- One half of the first segment of a robot finger. Origin on the knuckle axis; x out from the parting plane, y to the finger's back, z to its tip.
- The other half holds three pins and has M1.6 threads, 5.3 deep, at (y, z) = (4.3, 13) and (−5.5, 27). Pin seats can be placed within 0.02.
- Pins: 2.5 mm at (0, 0), reaching x = 7.5; 2.5 mm at (−3, 39), to 6; 2 mm at (5.99, −4.51), to 4.
- Knuckle lug: radius 7 in front, to x = 5.8. Behind, with the finger straight, it is cut back to y = 2.9 and bevelled above to 4.4 from the axis, so that the 2 mm pin's boss swings past. A deck behind it, at z = −7.7, stops the heel 2° past straight.
- Fingertip barrel: radius 5.65, with a nose round the strut's pin that reaches 6.5 from the axis, to x = 5.2; its bushes end at 4.15.
- Drive link on the 2 mm pin: eye radius 2, to x = 1.5. A strut runs inside, to 0.75.
- Rubber pad in front, with a key 2.8 wide, 1.2 deep, z = 13.8 to 20.7.
- Link load 365 N, shared by both halves. Knuckle swings 80°.
- Neighbouring fingers 20 mm away.
- Dry, indoors; 1,200 a year.

The pins decide this half. The other half already holds them, and two separately machined sets of seats never match exactly. These seats are therefore 0.03 mm over size, 2.53 and 2.03, so the cover slips on and still bears once a pin leans.

Half the link load on the small pin's seat is 183 N / (2 × 1.95 mm) = 47 MPa. That is easy for 7075-T6, milled from solid in two set-ups. The hinge seats are blind and stop about 0.6 mm under the outside, so no pin can escape.

A channel 4.4 mm deep from the parting plane clears the strut, with a 1.3 mm wall in front and 1.3 to 1.0 mm behind, down to 0.7 mm near the tip, where the back's round edge passes the channel's corner. Its corners suit a 3 mm cutter. The one at (y, z) = (7.1, 4) lies outside the lug's pocket, and no cutter could leave it sharp, so it too has a radius of 1.6 mm. Nothing runs there. Round bosses carry the two screws, whose heads sit in recesses.

The half is 8.7 mm wide at the knuckle, which clears the next finger, and tapers to 7.2 mm at the tip joint. An opening in the front wall takes the pad's key.

CAD program (FreeCAD, mm):

```python
"""Finger cover."""

import math
import FreeCAD as App
import Part
from FreeCAD import Vector

HINGE_D, LINK_PIN_D, PLAY = 2.5, 2, 0.03
EYE_D, EYE_LEAD_IN = LINK_PIN_D + PLAY, 0.2  # the eye runs on a link pin
ROOT_PIN_L = 15
TIP_PIN_L = 12
CRANK_PIN_L = 8
LUG_W = 11.6
LUG_R = 7
BARREL_W, THRUST_FACE, THRUST_D = 10.4, 4.15, 4.6
SIDE_PLAY = 0.15
TIP_ROOM, EDGE_R = 6.9, 1
PALM_WALL, SCREW_BOSS_R, CHANNEL, PIN_END_PLAY = 1.3, 2, 4.4, 0.05
EYE_R = 2
CRANK_R = 7.5
CRANK_BOSS = 2.45
PAD_KEY = (3, 13.5, 21)  # width, from, to


def polar(radius, degrees, about=(0, 0)):
    return about[0] + radius * math.cos(math.radians(degrees)), about[1] + radius * math.sin(math.radians(degrees))


class FINGER:
    joint = (-3, 39)
    root_r = 7
    tip_r = 5.8
    heel = (5, -3, 4.5)
    root_w = 17.4
    tip_w = 14.4
    back_r = (4.8, 4.8)
    fork = LUG_W / 2 + SIDE_PLAY
    crank = polar(CRANK_R, -37)
    link_t = 3
    back_wall = (1.3, 1)
    screws = [(4.3, 13), (-5.5, 27)]
    wall = (9.2, 33.9)


SCREW_HOLE_D, SCREW_HEAD_D = 1.8, 3  # M1.6
LEAD_IN, CORNER_R = 0.3, 1.6  # chamfer of a seat; inside corner for a 3 mm cutter
HALF_SEAT = 5.3
X_AXIS = Vector(1, 0, 0)


def belt(*wheels):
    """The face inside a belt round circles (u, v, radius), taken anticlockwise; radius 0 is a corner, a negative one a hollow."""
    pairs = list(zip(wheels, wheels[1:] + wheels[:1]))
    normals = [math.degrees(math.atan2(b[1] - a[1], b[0] - a[0]) - math.acos((a[2] - b[2]) / math.dist(a[:2], b[:2]))) for a, b in pairs]
    edges = []
    for k, (a, b) in enumerate(pairs):
        if a[2]:
            sweep = (normals[k] - normals[k - 1]) % 360 - 360 * (a[2] < 0)
            points = [Vector(*polar(a[2], normals[k - 1] + sweep * share, a), 0) for share in (0, 0.5, 1)]
            edges.append(Part.Arc(*points).toShape())
        start, end = polar(a[2], normals[k], a), polar(b[2], normals[k], b)
        edges.append(Part.LineSegment(Vector(*start, 0), Vector(*end, 0)).toShape())
    return Part.Face(Part.Wire(edges))


def outline(*corners):
    """A polygon (u, v, radius), taken anticlockwise, with its corners rounded."""
    wheels = []
    for before, (u, v, radius), after in zip(corners[-1:] + corners[:-1], corners, corners[1:] + corners[:1]):
        come, go = math.atan2(v - before[1], u - before[0]), math.atan2(after[1] - v, after[0] - u)
        turn = (go - come + math.pi) % math.tau - math.pi
        radius = math.copysign(radius, turn)
        wheels.append((*polar(radius / math.cos(turn / 2), math.degrees(come + turn / 2) + 90, (u, v)), radius))
    return belt(*wheels)


def patch(u0, u1, v0, v1):
    return outline((u0, v0, 0), (u1, v0, 0), (u1, v1, 0), (u0, v1, 0))


def disc(at, radius):
    return Part.Face(Part.Wire(Part.makeCircle(radius, Vector(*at, 0))))


def across(x0, x1, face):
    """Extrudes a face, drawn as (y, z), from x0 to x1."""
    solid = face.extrude(Vector(0, 0, x1 - x0))
    solid.Placement = App.Placement(Vector(x0, 0, 0), App.Rotation(Vector(1, 1, 1), 120))
    return solid


def bore(shape, at, *steps):
    """A stepped hole from a point: a diameter and a depth for each step."""
    for diameter, depth in steps:
        shape = shape.cut(Part.makeCylinder(diameter / 2, depth, Vector(*at), X_AXIS))
    return shape


def lead_in(shape, at, diameter, size=LEAD_IN):
    return shape.cut(Part.makeCone(diameter / 2 + size, diameter / 2 - 0.1, size + 0.1, Vector(*at), X_AXIS))


def flank(z):
    """Half the width of a proximal segment."""
    return (FINGER.root_w + (FINGER.tip_w - FINGER.root_w) * z / FINGER.joint[1]) / 2


def face_line(back):
    """y as a function of z along the segment's palm face or its back."""
    root, tip = FINGER.heel if back else (0, 0, FINGER.root_r), (*FINGER.joint, FINGER.tip_r)
    normal = math.atan2(tip[1] - root[1], tip[0] - root[0]) + (-1 if back else 1) * math.acos((root[2] - tip[2]) / math.dist(root[:2], tip[:2]))
    return lambda z: root[0] + (root[2] - (z - root[1]) * math.sin(normal)) / math.cos(normal)


def segment_blank():
    """One solid half of a proximal segment: tapered, with rounded edges and a round back."""
    back = face_line(True)
    blank = across(0, FINGER.root_w, belt((0, 0, FINGER.root_r), FINGER.heel, (*FINGER.joint, FINGER.tip_r)))
    taper = Part.Face(Part.makePolygon([
        Vector(-1, -30, -20), Vector(flank(-20), -30, -20), Vector(flank(60), -30, 60), Vector(-1, -30, 60), Vector(-1, -30, -20)]))
    blank = blank.common(taper.extrude(Vector(0, 60, 0))).Solids[0]
    side_face = max(blank.Faces, key=lambda f: f.CenterOfMass.x)
    blank = blank.makeFillet(EDGE_R, side_face.Edges)
    sections = []
    for z, radius in zip((-12, 50), FINGER.back_r):
        section = outline((-1, -20, 0), (flank(z) + 0.04, -20, 0), (flank(z) + 0.04, back(z) + 0.04, radius), (-1, back(z) + 0.04, 0))
        sections.append(section.translated(Vector(0, 0, z)).OuterWire)
    return blank.common(Part.makeLoft(sections, True, True))


def hollow():
    """The channel inside a segment, between its palm wall and its back wall, round the screws' bosses."""
    palm, back, start, end, (root_wall, end_wall) = face_line(False), face_line(True), 4, FINGER.joint[1], FINGER.back_wall

    def side(wall, inward):
        wheels, reach = [(wall(start + CORNER_R) + inward * CORNER_R, start + CORNER_R, CORNER_R)], SCREW_BOSS_R + CORNER_R + 0.1
        for y, z in sorted((at for at in FINGER.screws if at[0] * inward < 0), key=lambda at: at[1]):
            before, after = ((wall(z + step) + inward * CORNER_R, z + step, CORNER_R) for step in (-reach, reach))
            wheels += [before, (y, z, -SCREW_BOSS_R), after]
        return wheels + [(wall(end), end, 0)]
    return belt(*side(lambda z: back(z) - root_wall - (end_wall - root_wall) * (z - start) / (end - start), -1),
        *side(lambda z: palm(z) + PALM_WALL, 1)[::-1])


def root_room():
    """The pocket for the lug, round the crank's boss, with the round corners that the cutter leaves."""
    crank, fork, room_r = FINGER.crank, FINGER.fork, LUG_R + 0.35
    crank_boss = belt((*crank, CRANK_BOSS), (*polar(7, -60, crank), CRANK_BOSS), (*polar(8, 50, crank), CRANK_BOSS))
    room = across(0, fork, disc((0, 0), room_r))
    room = room.fuse(across(0, fork, patch(-14, crank[0], -12, 0)))
    room = room.fuse(across(0, fork, patch(-14, 0, 0, FINGER.wall[0]))).removeSplitter()
    room = room.cut(across(0, fork, crank_boss)).removeSplitter().Solids[0]
    # the edges along x above the root's axis, less the inward corner on top of the round
    corners = [e for e in room.Edges if e.BoundBox.XLength > fork - 0.1
        and e.CenterOfMass.z > 0.5 and abs(e.CenterOfMass.z - room_r) > 0.1]
    return room.makeFillet(CORNER_R, corners)


def open_end(half):
    """Opens the segment's end for the next one, and sinks the pad's key."""
    for face in (disc(FINGER.joint, TIP_ROOM), patch(-15, 15, FINGER.wall[1], 50)):
        half = half.cut(across(0, BARREL_W / 2 + SIDE_PLAY, face))
    half = half.fuse(across(THRUST_FACE + SIDE_PLAY, flank(FINGER.joint[1]) - 1, disc(FINGER.joint, THRUST_D / 2))).removeSplitter()
    return half.cut(across(0, PAD_KEY[0] / 2, patch(-15, face_line(False)(PAD_KEY[1]) + 1.9, *PAD_KEY[1:])))


def hinge_seats():
    """Face, place, diameter and depth of both hinge pins' seats: the other half holds the pins, and the cover slips over them."""
    return [(face, at, HINGE_D + PLAY, length / 2 + PIN_END_PLAY)
        for face, at, length in ((FINGER.fork, (0, 0), ROOT_PIN_L), (THRUST_FACE + SIDE_PLAY, FINGER.joint, TIP_PIN_L))]


def finger_half():
    half = segment_blank()
    half = half.cut(root_room())
    half = half.cut(across(0, CHANNEL, hollow()))
    half = half.cut(across(0, link_face, patch(0, 12, -12, FINGER.crank[1] + EYE_R + 0.5)))
    return open_end(half)


link_face = FINGER.link_t / 2 + SIDE_PLAY

piece = finger_half()
for face, at, diameter, depth in hinge_seats():
    piece = bore(piece, (0, *at), (diameter, depth), (HINGE_D - 0.1, depth + 0.5))
    piece = lead_in(piece, (face, *at), diameter)
# the 2 mm pin lies captive between the halves, and the cover slips over it
piece = bore(piece, (0, *FINGER.crank), (EYE_D, CRANK_PIN_L / 2 + 0.2))
piece = lead_in(piece, (link_face, *FINGER.crank), EYE_D, EYE_LEAD_IN)
for at in FINGER.screws:
    piece = bore(piece, (0, *at), (SCREW_HOLE_D, 10))
    piece = bore(piece, (HALF_SEAT, *at), (SCREW_HEAD_D + 0.2, 5))

result = piece.removeSplitter()
Part.show(result)
```
